We need the front half of the cover on a robot's right forearm. Datum: the elbow axis, with the forearm hanging; x to the robot's left, y to the rear, z up.

The rear half meets it at y = 0, from z = -154, where it is 100 mm wide, to z = -66, where it is 111. Below z = -154.6 a round collar, 99 mm across, turns past it.

The elbow's rubber sleeve ends inside the cover at z = -114; there it is 101 mm wide and reaches 40.4 mm forward. At full bend the upper arm's edge comes to y = -30, z = -90, and its face runs on from there forward and down at 45 degrees. Nothing may touch it.

The forearm's casting offers two M3 threads at x = -40, y = -16, z = -121 and -137, facing forward. The cover takes knocks and wiping, but no arm loads. It must look finished. 100 a year.

One hundred a year doesn't pay for a mould, so the cover is sintered in PA12, smoothed and painted.

The wall is 2.5 mm. The lower end is nearly round, 50 mm to the side and 49 to the front, so the turning collar runs on from it with an even 0.6 mm seam. Higher up the front flattens to 43 mm. Its inner face then lies at 40.5 mm and just covers the sleeve's end.

A round cut of 70 mm radius, lying across the arm at y = -80, z = -48, takes away the upper front. At full bend it leaves about 5 mm to the upper arm's edge and 3 mm to its face.

Two bosses run back from the skin to the casting. Each ends in a 3 mm floor under the screw's head, so the screw clamps a short, solid piece of plastic instead of pulling the skin inward. A groove 1 mm wide and 10 mm long marks the middle of the front.

The casting's two screws both sit at x = -40. With them alone, nothing would hold the seam on the other side, at x = 50: a finger's push of 5 N would bend the free edge in by about 7 mm. So a third boss stands at x = 42, z = -129, with the same 3 mm floor ending at y = -16. A 2.9 x 13 tapping screw there closes the two halves into a ring of 47 mm radius. Beside the screw, the same push bends that in by 0.15 x 5 N x (47 mm)³ / (1700 MPa x 61 mm⁴) = 0.75 mm. The seam's upper corner, 63 mm higher, gives more.

The rear half's designer is asked for the post that takes this screw: round, 9 mm thick, reaching forward to y = -16, with a 2.3 mm hole 12 mm deep. It then passes this cover's wall with 0.8 mm to spare.

CAD program (CadQuery, mm):

```python
"""Right forearm front."""

import math
import cadquery as cq

WALL = 2.5
FORE_ROWS = [(-154, 50, -49, 2), (-138, 52, -47, 2.2), (-114, 53, -43, 2.5), (-90, 54.5, -43, 2.6), (-66, 55.5, -43, 2.7)]  # z, half width, front, n
CLEAR = {3: 3.4}
WELL_FLOOR, DRAFT = 3, 0.01  # under the covers' screws; slope of moulded faces
FORE_SCREW_Z = (-121, -137)
GROOVE = (1, 0.6)
FORE_SLIT_Z = (-124, -114)
SCOOP_R, SCOOP_AT = 70, (-80, -48)  # the round cut by which the forearm cover gives way to the upper arm at full bend: y, z
SEAM_SEAT = (-42, -16, -129)  # where the left forearm's front bears on a post of its rear half, to hold the seam away from the link


def section(z, half, front, n, mid):
    """The front half of the outline across Z at z, closed along y = mid. n: 2 an ellipse, 3 full, 6 nearly square."""
    high = front - mid
    turns = [k * math.pi / 400 for k in range(401)]
    rise = [abs(math.sin(t)) ** (2 / n) if 0 < k < 400 else 0 for k, t in enumerate(turns)]
    fine = [cq.Vector(half * math.copysign(abs(math.cos(t)) ** (2 / n), math.cos(t)), mid + high * r, z) for t, r in zip(turns, rise)]
    run = [0]
    for a, b in zip(fine, fine[1:]):
        run.append(run[-1] + (b - a).Length)
    points = [fine[0]]
    for k in range(1, 12):
        s = run[-1] * k / 12
        i = sum(r <= s for r in run) - 1
        points.append(fine[i] + (fine[i + 1] - fine[i]) * ((s - run[i]) / (run[i + 1] - run[i])))
    points.append(fine[-1])
    ways = [cq.Vector(0, way * run[-1] / 12, 0) for way in (-1, 1)]
    curve = cq.Edge.makeSpline(points, tangents=ways, parameters=list(range(13)), scale=False)
    return cq.Wire.assembleEdges([curve, cq.Edge.makeLine(points[-1], points[0])])


def even(rows, count=20):
    """Rows at even steps, on curves that pass through the given ones and never overshoot them: a loft through uneven sections bulges."""
    steps = [math.hypot(b[0] - a[0], max(abs(b[1] - a[1]), abs(b[2] - a[2]))) for a, b in zip(rows, rows[1:])]
    rates = [[(v - u) / h for u, v in zip(a, b)] for a, b, h in zip(rows, rows[1:], steps)]
    slopes = [rates[0], *([2 * p * q / (p + q) if p * q > 0 else 0 for p, q in zip(a, b)] for a, b in zip(rates, rates[1:])), rates[-1]]
    out = []
    for i in range(count):
        s, k = i * sum(steps) / (count - 1), 0
        while k < len(steps) - 1 and s > steps[k]:
            s, k = s - steps[k], k + 1
        t, h = s / steps[k], steps[k]
        out.append([(1 + 2 * t) * (1 - t) ** 2 * a + t * (1 - t) ** 2 * h * p + t * t * (3 - 2 * t) * b + t * t * (t - 1) * h * q for a, b, p, q in zip(rows[k], rows[k + 1], slopes[k], slopes[k + 1])])
    return out


def upright(rows, wall=0):
    """The front half of a skin along z, even about x = 0. With wall: the room inside, which runs 1 past the open ends and the seam."""
    mid = 0
    if wall:
        mid, inner = 1, []
        for k, (z, half, front, n) in enumerate(rows):
            a, b = rows[max(k - 1, 0)], rows[min(k + 1, len(rows) - 1)]
            lean = [math.hypot(1, (b[i] - a[i]) / (b[0] - a[0])) for i in (1, 2)]
            inner.append((z, half - wall * lean[0], front + wall * lean[1], n))
        inner[0] = (inner[0][0] - 1, *inner[0][1:])
        inner[-1] = (inner[-1][0] + 1, *inner[-1][1:])
        rows = inner
    return cq.Workplane(obj=cq.Solid.makeLoft([section(*r, mid) for r in even(rows)]))


def boss(seat, d=10):
    """A screw boss that runs from its seat out through the cover, with draft."""
    return cq.Solid.makeCone(d / 2, d / 2 + 200 * DRAFT, 200, cq.Vector(*seat), cq.Vector(0, -1, 0))


# Half a cover; its bosses bear on the edge of the link, and the third one on a post of the rear half.
seats = [(40, -16, z) for z in FORE_SCREW_Z] + [SEAM_SEAT]

room = upright(FORE_ROWS, WALL)
for seat in seats:
    room = room.cut(cq.Workplane(obj=boss(seat)))
cover = upright(FORE_ROWS).cut(room)

# The way of a screw through each boss.
for x, y, z in seats:
    hole = cq.Workplane("XZ", origin=(x, y, z)).circle(CLEAR[3] / 2).extrude(WELL_FLOOR)
    well = cq.Workplane(obj=boss((x, y - WELL_FLOOR, z), 6.4))
    cover = cover.cut(hole).cut(well)

slit = (
    cq.Workplane("XY", origin=(0, -60, FORE_SLIT_Z[0]))
    .box(GROOVE[0], 40, FORE_SLIT_Z[1] - FORE_SLIT_Z[0], centered=(True, False, False))
    .cut(upright(FORE_ROWS, 2 * GROOVE[1]))
)
scoop = cq.Workplane("YZ", origin=(-60, 0, 0)).center(*SCOOP_AT).circle(SCOOP_R).extrude(120)
left_forearm_front = cover.cut(slit).cut(scoop)

result = left_forearm_front.mirror("YZ")
```
